- In a robot's wrist, a shaft with a mitre gear on its end leaves a grease-filled gear room. Grease must not follow it into the ball bearing behind.
- Positions are measured along the shaft from the gears' crossing point.
- Housing: a 37 mm bore up to 34 mm, then a 42 mm bore.
- Bearing: 20 × 42 × 12 mm, in the larger bore from 36 mm on. Its outer ring is 35 mm inside and is pressed toward the gear room by a spring.
- Seal: a bought lip seal, 18 × 26 × 6 mm, with its lip running on the shaft near 29 mm.
- Gear: back face at 26 mm, on a hub 19 mm across. The backs of its teeth slope at 45°, from 26 mm across at 17 mm to 32 mm across at 14 mm. The gear that it meets reaches out to 16 mm, and screw heads in the gear room come within 17 mm of the shaft's axis.
- The gear is set by shims, so shaft, bearing and seal must come out together, toward the bearing's side, and go back without harming the lip.
- Up to 5000 rpm; slight pressure from warm grease.
- 400 a year.

A seal pressed straight into the housing would stay behind when the shaft is drawn for shimming, and its lip would be at risk each time. So the seal gets a ring of its own that travels with the shaft.

I turn it from 6061 bar, with pilot and seal seat in one chucking so that the lip runs true. The pilot is 36.96 mm in the 37 mm bore. A flange 2 mm thick fills the space between the housing's step and the bearing, whose spring holds the ring down, so it needs no screws. The flange is 0.4 mm smaller than its bore and leaves the centring to the pilot.

Behind the seal a land of 22 mm bore stops it at the right depth. Beyond that a 36 mm relief lets only the bearing's outer ring touch.

A groove with a 34.7 mm floor takes a 1.5 mm O-ring, squeezed to 1.15 mm, which closes the way round the outside.

The bearing can only push the ring in, and the O-ring grips the housing harder than the lip grips the shaft. A plain ring would stay behind, and after 3 mm the gear's 19 mm hub would run into the 18 mm lip. So the ring has a rim on its front, 27 mm inside and 32 mm outside, that reaches forward from 27 to 17.5 mm; the backs of the teeth catch it after 1 mm and draw it out, with the hub still clear of the lip. The seal passes through the rim to its seat. The rim ends 1.5 mm short of the other gear and passes the screw heads with 1 mm to spare.

CAD program (CadQuery, mm):

```python
"""Seal carrier. Its seal is pressed to the shoulder on the bench. It lies under the bearing's outer ring. It comes out with the shaft when the gear is shimmed: the backs of the gear's teeth catch its front rim."""

import cadquery as cq

LEAD_IN = 0.5
FIT = 0.04
LARGE_FIT = 0.1

BEARINGS = {6002: (15, 32, 9), 6004: (20, 42, 12), 6808: (40, 52, 7), 6902: (15, 28, 7)}
CARRIER_SEAT_X = 34
REAR_BEARING_X = 36
REAR_BEARING_SEAT_D = BEARINGS[6004][1]
MITRE_SEAL = (18, 26, 6)
NOSE_THROAT_D = 37
CARRIER_X = 27
CARRIER_LAND = (22, 1.5)
CARRIER_RELIEF = 36
CARRIER_GROOVE = (34.7, 29.5, 2.1)
CARRIER_RIM = (32, 17.5)  # diameter, and x of its front; its bore is the mouth of the seal's seat


def carrier_outside():
    r, flange, c = (NOSE_THROAT_D - FIT) / 2, (REAR_BEARING_SEAT_D - 4 * LARGE_FIT) / 2, LEAD_IN
    rim, tip = CARRIER_RIM[0] / 2, CARRIER_RIM[1]
    return [(rim, tip), (rim, CARRIER_X), (r - c, CARRIER_X), (r, CARRIER_X + c), (r, CARRIER_SEAT_X), (flange, CARRIER_SEAT_X), (flange, REAR_BEARING_X)]


def carrier_inside():
    seal, land, relief, c = MITRE_SEAL[1] / 2, CARRIER_LAND[0] / 2, CARRIER_RELIEF / 2, LEAD_IN
    shoulder = CARRIER_X + MITRE_SEAL[2]
    return [(relief, REAR_BEARING_X), (relief, shoulder + CARRIER_LAND[1]), (land, shoulder + CARRIER_LAND[1]), (land, shoulder), (seal, shoulder), (seal, CARRIER_X + c), (seal + c, CARRIER_X), (seal + c, CARRIER_RIM[1])]


floor, x, width = CARRIER_GROOVE
groove = cq.Workplane("XY", origin=(0, 0, x)).circle(NOSE_THROAT_D / 2).circle(floor / 2).extrude(width)

result = (
    cq.Workplane("XZ")
    .polyline(carrier_outside() + carrier_inside())
    .close()
    .revolve(360, (0, 0), (0, 1))
    .cut(groove)
)
```
